A small camera quadcopter needs a roof that ties its three posts together and lets the aerials out. Datum: the craft's centre on the roof's underside, x to the left, y aft, in mm.

- Posts 3.5 across end at (±6.75, -30.8) and (0, 31.5), each taking an M2 x 5 screw from above.
- A soft video aerial with a 3.4 stub leans 40 degrees aft and crosses the underside at (0, 24.4). Its plug passes through first.
- A 1 mm receiver cable rises at (7.2, -2.4).
- The video aerial's plug, 2.5 across, at (-2.3, 5.8), is pressed on or lifted off from above. The receiver's, at (-3.2, -14), should be in sight.
- Beside the lens the roof must reach at least y = -33, to touch a flat surface before the lens does.
- Propeller discs of 40 diameter at (±29.15, ±21.97) stay uncovered.
- It carries little load in flight and should be light. The transmitter below gives off heat.
- 3,000 a year.

With little load to carry, 1.0 mm of FR4 is enough, and 4 mm of each screw still reaches into its post. The glass laminate does not shade the aerials as a conducting sheet would. The plate is drilled and routed, with every inside corner rounded.

The waist is 13.4 mm wide, which leaves the propeller discs uncovered. At the nose it widens to 18.8 mm round the two post screws, and its front corners reach y = -33.4 to guard the lens. Two stepped windows, 8 mm wide, open over the aerial plugs. Behind them a slot 3.0 mm wide nips the soft 3.4 mm stub of the video aerial.

The receiver cable passes a 2 mm hole in an ear that stands out from the waist; the other side has the same ear. Four slots, 1.5 mm wide, vent the transmitter, and a small window near the nose takes out more mass.

The part in build123d (millimetres):

```python
"""Top plate."""

from build123d import *

TOP_T = 1
BODY_HALF = 6.7
M2_CLEAR = 2.1
WINDOW_HALF, WINDOW_R = 4, 0.6
EAR_X, EAR_Y, EAR_HOLE = 7.2, -2.4, 2
VENT_W, VENTS = 1.5, [(-1.9, 0.3, 1.7, 90), (-1.9, -3.7, 4.9, 90), (1.2, -1.8, 3, 0), (1.2, -4, 3, 0)]  # x, y, length, heading
POST_X = 6.75
POST_FRONT = -30.8
POST_REAR = 31.5
POSTS = [(POST_X, POST_FRONT), (-POST_X, POST_FRONT), (0, POST_REAR)]
TOP_EDGE = [(2.9, -30.2, 3), (5.1, -33.4, 2), (9.4, -33.4, 2.6), (9.4, -29, 2), (BODY_HALF, -24.3, 2), (BODY_HALF, -7.4, 1.5),
            (10.1, -2.4, 3), (BODY_HALF, 2.7, 1.5), (BODY_HALF, 16.6, 1), (4.9, 18.2, 1), (4.9, 31.7, 1.5), (0, 34.6, 2)]
LEAD_WINDOW = [(0, -26.9, 0.8), (2, -24.9, 0.8), (2, -21.4, 0.8), (0, -19.4, 0.8)]
ANTENNA_SLOT = [(0.9, 14.7, 0.6), (1.5, 20, 2), (1.5, 27.8, 1.2)]
TOP_FRONT_WINDOW = [(-WINDOW_HALF, -8.2), (-WINDOW_HALF, -19), (-2.3, -19), (0, -16.6), (2.3, -19), (WINDOW_HALF, -19), (WINDOW_HALF, -9.5), (1.2, -9.5), (0, -8.2)]
TOP_REAR_WINDOW = [(-WINDOW_HALF, 14), (-WINDOW_HALF, 4.4), (-1, 4.4), (0.3, 3), (WINDOW_HALF, 3), (WINDOW_HALF, 14), (2.7, 14), (0, 11.7), (-2.7, 14)]


def both_sides(half):
    """The corners of a half outline, followed by their images across the centre line."""
    return half + [(-x, *rest) for x, *rest in reversed(half) if x]


def rounded(corners):
    """A polygon with a radius at each corner."""
    with BuildSketch() as shape:
        with BuildLine():
            Polyline([(x, y) for x, y, _ in corners], close=True)
        make_face()
        for x, y, radius in corners:
            if radius:
                fillet(shape.vertices().sort_by_distance((x, y, 0))[0], radius)
    face = shape.face()
    return face if face.normal_at().Z > 0 else -face


with BuildPart() as plate:
    with BuildSketch():
        add(rounded(both_sides(TOP_EDGE)))
        for window in (LEAD_WINDOW, ANTENNA_SLOT):
            add(rounded(both_sides(window)), mode=Mode.SUBTRACT)
        for window in (TOP_FRONT_WINDOW, TOP_REAR_WINDOW):
            add(rounded([(x, y, WINDOW_R) for x, y in window]), mode=Mode.SUBTRACT)
        for x, y, length, heading in VENTS:
            with Locations((x, y)):
                SlotOverall(length, VENT_W, rotation=heading, mode=Mode.SUBTRACT)
    extrude(amount=TOP_T)
    with Locations(*POSTS):
        Hole(M2_CLEAR / 2)
    with Locations((EAR_X, EAR_Y), (-EAR_X, EAR_Y)):
        Hole(EAR_HOLE / 2)

result = plate.part
```
